Two equal links hold the top of a pallet truck's fork frame to its body, so that the forks rise without tilting.

For each link, measured from its front pin:

- Pins of 20 mm at both ends, 156.4 mm apart. They turn in pressed-in dry bushes, 23 mm outside and 20 mm long.
- At each end it runs between two lugs 22 mm apart. The surface they stand on is 30 mm beyond the pin's centre.
- It swings 17.7° above and below level.
- It is pushed lengthwise with 3.5 kN, or 6 kN when the pallet is off centre.
- On the left, a 12 mm inductive switch faces the link's side at a distance of 2 mm. With the forks down, the switch's centre is 82 mm along the link and 15 mm below its pin line. It must detect the link there, and lose it as the forks rise.

Strength hardly matters here. Across a bush hole, 17 x 20 mm of steel carries 6 kN at 18 MPa. The bushes, the lugs and the switch set the sizes.

The bushes are 20 mm long, so the link is cut from 20 mm plate. That supports them over their full length and leaves 2 mm of side play between the lugs. Bush pressure is 6000/(20 x 20) = 15 MPa.

The outline is the simplest one round two holes: 20 mm radius ends joined by straight sides. The ends stay 10 mm clear of the surfaces behind the lugs. The 40 mm width also reaches 5 mm past the switch's centre when the forks are down, so no separate target is needed.

S355 plate is laser-cut and both holes are reamed to 23 mm for the bushes. The link is the same from either face, so left and right are one part.

The part in CadQuery (millimetres):

```python
"""Upper link."""

import math
import cadquery as cq

COLUMN_T = 20
LIFT = 95
LINK_RUN = 149
LINK_L = math.hypot(LINK_RUN, LIFT / 2)

link = (
    cq.Workplane("XY", origin=(0, 0, -COLUMN_T / 2))
    .pushPoints([(LINK_L / 2, 0)])
    .slot2D(LINK_L + 40, 40)
    .pushPoints([(0, 0), (LINK_L, 0)])
    .circle(23 / 2)
    .extrude(COLUMN_T)
)

result = link
```
